Design the rotating housing of a drone's outrunner motor. It carries the magnets outside a fixed stator and drives the propeller on top.

Zero is the shoulder of the shaft on which the bell seats; up is positive.
- Shaft: 15.03 mm, from 0 to 13.5, a press fit. A clamping cap bears on the bell at +14.
- Magnet ring, to be bonded in: 119.92 mm outside, 109 mm inside, from -35 to -11, 310 g.
- Stator windings: 108 mm across, top at -6.
- A fixed guard's rim lies at -47.
- Propeller hub: underside at +8, centred by a 30 mm bore, four M5 screws at (±10, ±21).

Torque peaks at 23.8 N m, lift at 350 N, speed at 2,300 rpm. The windings need air, and rain will get in. 2,000 a year.

Magnets and shaft must run true to each other, because the air gap is only 0.5 mm. I turn both seats in one chucking, from 6061-T6 bar.

The magnet seat is 120 mm, with a 1 mm shoulder at its top that sets the ring's height. The wall outside it is 2 mm. At 2,300 rpm the magnets pull it with about 160 N over 2 x 24 mm, or 3.4 MPa, so 2 mm is ample. The skirt ends at -44, 3 mm above the guard.

The roof is 3 mm thick and lies 6 mm above the windings. In the middle it thickens to 8 mm over a 60 mm pad, which gives the four M5 screws their thread. A 30 mm boss centres the hub and lengthens the shaft's seat to 14 mm.

Ten openings are milled through the edge of the crown to let hot air out.

The part in FreeCAD (millimetres):

```python
"""Motor bell. The shaft's shoulder, the brief's zero, lies at z = 90 here; up is positive."""

import FreeCAD as App
import Part
from FreeCAD import Vector

BEARING_BORE = 15
STATOR_Z = 56
STATOR_H = 22
MAGNET_D = 120
MAGNET_H = 24
BELL_D, BELL_RIM, BELL_ROOF, BELL_TOP, BELL_PAD, BELL_PAD_D, BELL_BOSS, BELL_BOSS_D = 124, 46, 90, 93, 98, 60, 104, 30
BELL_VENTS, VENT, VENT_R, VENT_Z, BELL_STEP = 10, (14, 16, 3.5), 55, 86, (84, 0.8)  # the vented crown is set back from the rim: height, depth
HUB_SCREWS = (10, 21)
Z = Vector(0, 0, 1)
SIDES = (1, -1)


def four(x, y):
    return [(a * x, b * y) for a in SIDES for b in SIDES]


def turned(points):
    """A section (radius, z) revolved about z."""
    corners = [Vector(r, 0, z) for r, z in points]
    return Part.Face(Part.makePolygon(corners + corners[:1])).revolve(Vector(0, 0, 0), Z, 360)


BELL_OUTSIDE = ((BELL_D / 2 - 0.5, BELL_RIM), (BELL_D / 2, BELL_RIM + 0.5), (BELL_D / 2, BELL_STEP[0]), (BELL_D / 2 - BELL_STEP[1], BELL_STEP[0]),
                (BELL_D / 2 - BELL_STEP[1], BELL_ROOF - 1), (BELL_D / 2 - 4, BELL_TOP), (BELL_PAD_D / 2 + 5, BELL_TOP), (BELL_PAD_D / 2, BELL_PAD),
                (BELL_BOSS_D / 2 - 0.02, BELL_PAD), (BELL_BOSS_D / 2 - 0.02, BELL_BOSS - 0.5), (BELL_BOSS_D / 2 - 0.52, BELL_BOSS))
MAGNET_TOP = STATOR_Z + (STATOR_H + MAGNET_H) / 2
BELL_BORE = ((MAGNET_D / 2 + 0.5, BELL_RIM), (MAGNET_D / 2, BELL_RIM + 0.5), (MAGNET_D / 2, MAGNET_TOP), (MAGNET_D / 2 - 1, MAGNET_TOP), (MAGNET_D / 2 - 1, BELL_ROOF - 2),
             (MAGNET_D / 2 - 3, BELL_ROOF), (BEARING_BORE / 2 + 0.5, BELL_ROOF), (BEARING_BORE / 2, BELL_ROOF + 0.5), (BEARING_BORE / 2, BELL_BOSS))


def bell_holes():
    """The hub's screw holes; threads are plain, at the major diameter."""
    return [Part.makeCylinder(5 / 2, BELL_PAD - BELL_ROOF + 2, Vector(x, y, BELL_PAD), -Z) for x, y in four(*HUB_SCREWS)]


def bell_vents():
    length, width, radius = VENT
    vent = Part.makeBox(length, width, BELL_TOP - VENT_Z, Vector(VENT_R, -width / 2, VENT_Z))
    upright = [e for e in vent.Edges if e.BoundBox.ZLength > 1]
    vent = vent.makeFillet(radius, upright)
    return [vent.rotated(Vector(0, 0, 0), Z, i * 360 / BELL_VENTS) for i in range(BELL_VENTS)]


bell = turned([*BELL_OUTSIDE, *reversed(BELL_BORE)])
bell = bell.cut(bell_vents())
bell = bell.cut(bell_holes())

result = bell.removeSplitter()
Part.show(result)
```
